In the rotor of a small outrunner motor, this ring carries the flux between neighbouring magnets and holds them against centrifugal force at up to 32,800 rpm, unloaded on a fully charged battery. It is pressed onto the spigot of an aluminium cap, 31.24 mm across and 3 mm long, whose end has fourteen notches, 1.5 mm deep, for the magnets' upper ends. Measured down from the cap's shoulder, fourteen magnets lie from 1.5 to 8.5 mm; they are bonded inside the ring on a 31.16 mm circle, each 4.7 mm wide and 7 mm long, with about 1.1 T at the face. The surface that the motor stands on is 14.5 mm below the shoulder. We need 8,000 a year, and every gram turns with the propeller.

Flux decides the wall. Half of each magnet's flux turns each way, so the ring's section carries 4.7 / 2 × 7 × 1.1 = 18 µWb. Mild steel begins to saturate at about 1.7 T. A ring 9 mm high with a 1.0 mm wall would run at 2.0 T; with 1.2 mm it's just under 1.7. More would only add turning mass, so the outside is 33.6 mm.

Mild steel carries flux well and is cheap. I turn the ring from thick-walled tube, which wastes less than bar.

The bore is 31.2 mm: 0.04 mm under the spigot for the press, and 0.04 mm over the magnets for glue. At 9 mm high it covers the magnets and ends 0.5 mm below them, well clear of the surface underneath. A 0.3 mm chamfer at the upper inner edge leads it onto the spigot.

The model, in CadQuery:

```python
"""Flux ring. Its lower end lies at z = 0 and the cap's shoulder at z = 9. The gaps between the magnets' lower ends take the balancing putty."""

import cadquery as cq

BELL_D = 33.6
RING_H = 9
RING_WALL = 1.2  # carries the magnets' flux from pole to pole
RING_BORE = BELL_D - 2 * RING_WALL
EDGE = 0.3

ring = (
    cq.Workplane("XY")
    .circle(BELL_D / 2)
    .circle(RING_BORE / 2)
    .extrude(RING_H)
    .faces(">Z")
    .edges(cq.selectors.RadiusNthSelector(0))
    .chamfer(EDGE)
)

result = ring
```
